The thumb of a rehabilitation glove ends in a hard nylon thimble. It needs a grippy outer skin that also keeps a tendon loop in its groove on the thimble's nose.

- Thimble outside, measured from the thumb's end joint: 24 mm across up to x = 7, 23 mm up to x = 9, then a half-ellipse that ends at x = 26.2.
- A cloth sleeve, 25 mm outside, ends at x = 7. The skin should meet it without a step that catches.
- Two steel studs, 5.6 mm across, are pushed out through thimble and skin from inside, on the back at x = 11 and 19.5. They lean 4° and 26° toward the nose.
- The tendon, a 0.5 mm line, runs back from the groove on both sides, under the skin, to two eyes on the cloth sleeve. These end at x = 7, 90° and 190° round from the studs (by way of -z in the program), and their 1.5 mm bores lie 14.15 mm from the thimble's axis.
- The thumb presses on objects with about 11 N. The skin must not creep or turn.
- Sweat, disinfectant wipes, skin contact with others.
- 25 a year.

Grip, skin contact and daily wiping point to silicone. The shape is a plain cup with two holes, so a simple press mould makes it, even for 25 a year.

The cup is 1 mm thick and runs from x = 7 to x = 27. Its inside is 22.6 mm across, 0.2 mm a side under the thimble. That stretches it by 1.8 %: enough to hug the nose and hold the tendon's loop down, and still easy to pull on by hand. Outside it is moulded 24.6 mm across and stretches to 25 mm on the thimble, flush with the cloth sleeve, so the joint has no lip that catches.

Hugging alone would not stop it turning under 11 N at the pad. The two studs do that. Their holes are 5.6 mm, the size of the posts, and follow the studs' lean so that the rubber isn't pulled to one side.

The tendon needs a way out. Each taut leg enters its eye about 13.6 mm from the axis, but the skin's inside lies at 11.5 mm, so under a whole skin the leg would lift the rim by about 2 mm, and that lip would catch. The skin therefore has a slit for each leg from x = 9 to 17, which leaves 2 mm of rim whole. The leg leaves the thimble at about x = 16 and passes just over that rim: at x = 9 its underside is 12.6 mm from the axis, and the rim's outside 12.5 mm. The slits start 90° and 190° round from the studs and run to 82° and 198° at the front, with a 1 mm hole at each end against tearing. They are cut after moulding, and the tendon's ends are led out through them before the skin is pulled on.

The model, in OpenSCAD:

```openscad
// Thumb tip cap.

$fn = 96;
eps = 0.01;

CAP_FROM = 7;
CAP_T = 0.8;
CAP_NOSE = 18;
TIP_WALL = 1;
CAP_STRETCH = 0.2;  // a cap is moulded so much a side under its shell
// The tendon's legs come out through two slits, cut after moulding: their ends (x), the angle of their middle from the pad,
// how far aside of that each end lies, the width of the cut, and the holes at its ends
LEG_SLIT_X = [9, 17];
LEG_SLIT_ANGLE = 54;
LEG_SLIT_LEAN = 0.8;
LEG_SLIT_W = 0.2;
LEG_SLIT_HOLE_D = 1;

// Tip stud
STUD_D = 5.6;

// Thumb tip shell
TIP_LENGTH = 27;
TIP_BORE = 21;
TIP_STUDS = [11, 19.5];
TIP_TURN = 40;

TIP_R = TIP_BORE / 2 + TIP_WALL + CAP_T;
SHOULDER = TIP_LENGTH - CAP_NOSE;

// The round end of a digit, so far under the cap's outside.
module fingertip(under, start) {
    radius = TIP_R - under;
    nose = CAP_NOSE - under;
    steps = 48;
    rotate([0, 90, 0])
        rotate_extrude()
            polygon(concat(
                [[0, start], [radius, start]],
                [for (i = [0:steps])
                    let (a = 90 * i / steps)
                    [radius * cos(a), SHOULDER + nose * sin(a)]]
            ));
}

module tip_studs() {
    for (x = TIP_STUDS) {
        along = (x - SHOULDER) / CAP_NOSE;
        height = TIP_R * sqrt(1 - along * along);
        translate([x, -height, 0])
            rotate([90, 0, atan(TIP_R * TIP_R * along / CAP_NOSE / height)])
                children();
    }
}

module leg_slit(side) {
    ends = [
        [LEG_SLIT_X[0] + LEG_SLIT_HOLE_D / 2, side * LEG_SLIT_LEAN],
        [LEG_SLIT_X[1] - LEG_SLIT_HOLE_D / 2, -side * LEG_SLIT_LEAN]
    ];
    rotate([side * LEG_SLIT_ANGLE - TIP_TURN - 90, 0, 0])
        linear_extrude(height = TIP_BORE) {
            hull()
                for (end = ends)
                    translate(end) circle(d = LEG_SLIT_W);
            for (end = ends)
                translate(end) circle(d = LEG_SLIT_HOLE_D);
        }
}

difference() {
    fingertip(0, CAP_FROM);
    fingertip(CAP_T + CAP_STRETCH, 0);
    tip_studs()
        translate([0, 0, -3]) cylinder(d = STUD_D, h = 4);
    for (side = [1, -1])
        leg_slit(side);
}
```
